- This piece keeps a leash eye on its swivel pin; if it lets go, the dog is loose.
- Datum: pin axis, at the lower edge of the pin's groove.
- Groove: 3 mm neck, 1.55 mm wide, 0.2 mm root radii. The pin is 4.9 mm on either side, and its tail ends 2 mm above the groove.
- Below: a washer with 5 mm bore and 8 mm outside, which pushes up under load.
- It goes on over the tail, inside a loop 15.6 mm wide that is open at front and back, so that a tool can reach in.
- 1 kN in use, at least 3.9 kN before failure.
- Wet, salty surroundings.
- One per clip, 200,000 clips a year.

A closed ring can't pass the 4.9 mm tail into a 3 mm groove. The collar is therefore blanked as an open C and crimped shut after it is dropped on. Stainless 304 would be ductile enough for that, but salt water can pit it, above all in a tight groove like this one. The collar is to be made of 316, which is as ductile and stands salt better.

Once closed it has a 3 mm bore, 8 mm outside diameter and a 20° gap. At 1.5 mm thick it nearly fills the groove, so it can't dish. Its edges are rounded to 0.2 mm to suit the groove's roots, and the corners at the gap to 0.75 mm.

The load shears it at the pin's edge: π × 4.9 × 1.5 × 340/360 = 21.8 mm², or 179 MPa at 3.9 kN. Bearing is tighter. On about 9 mm² of groove flank 1 kN gives some 110 MPa, and local indenting is to be expected well before breakage.

The part in OpenSCAD (millimetres):

```openscad
// Retaining collar. As crimped into the pin's groove; a wider bore gives the open blank.

$fn = 96;

PIN_NECK_D = 3;
PIN_ROOT_R = 0.2;
COLLAR_D = 8;
COLLAR_T = 1.5;
COLLAR_ARC = 340;
bore = PIN_NECK_D;

width = (COLLAR_D - PIN_NECK_D) / 2;
gap = 360 - COLLAR_ARC * (PIN_NECK_D + width) / (bore + width);

r_in = bore / 2;
r_out = bore / 2 + width;

// Corner rounding at the two ends, and the directions of its centres
corner_r = COLLAR_T / 2;
end_a = -90 + gap / 2;
out_a = end_a + asin(corner_r / (r_out - corner_r));
in_a = end_a + asin(corner_r / (r_in + corner_r));

function polar(r, a) = [r * cos(a), r * sin(a)];
function flip(p) = [-p[0], p[1]];

// Points along an arc; trim drops that many points at each end
function arc(c, r, a0, a1, trim = 0) =
    let (n = ceil($fn * abs(a1 - a0) / 360))
    [for (i = [trim : n - trim]) c + polar(r, a0 + (a1 - a0) * i / n)];

// Collar outline, counterclockwise, drawn in by inset
function outline(inset) =
    let (
        c_out = polar(r_out - corner_r, out_a),
        c_in = polar(r_in + corner_r, in_a),
        r = corner_r - inset
    )
    concat(
        arc(c_out, r, end_a - 90, out_a),
        arc([0, 0], r_out - inset, out_a, 180 - out_a, trim = 1),
        arc(flip(c_out), r, 180 - out_a, 270 - end_a),
        arc(flip(c_in), r, 270 - end_a, 360 - in_a),
        arc([0, 0], r_in + inset, 180 - in_a, in_a, trim = 1),
        arc(c_in, r, in_a + 180, end_a + 270)
    );

// Outline extruded to height t, with its top and bottom edges rounded by r
module rounded_collar(t, r) {
    steps = ceil($fn / 4);
    angles = [for (i = [0 : steps]) 90 * i / steps];
    layers = concat(
        [for (a = angles) [r * (1 - sin(a)), r * (1 - cos(a))]],
        [for (i = [steps : -1 : 0])
            [r * (1 - sin(angles[i])), t - r * (1 - cos(angles[i]))]]
    );
    n = len(outline(0));
    last = len(layers) - 1;

    polyhedron(
        points = [for (l = layers) for (p = outline(l[0])) [p[0], p[1], l[1]]],
        faces = concat(
            [[for (i = [0 : n - 1]) i]],
            [for (k = [0 : last - 1]) for (i = [0 : n - 1])
                let (j = (i + 1) % n)
                [k * n + i, (k + 1) * n + i, (k + 1) * n + j, k * n + j]],
            [[for (i = [n - 1 : -1 : 0]) last * n + i]]
        ),
        convexity = 4
    );
}

rounded_collar(COLLAR_T, PIN_ROOT_R);
```
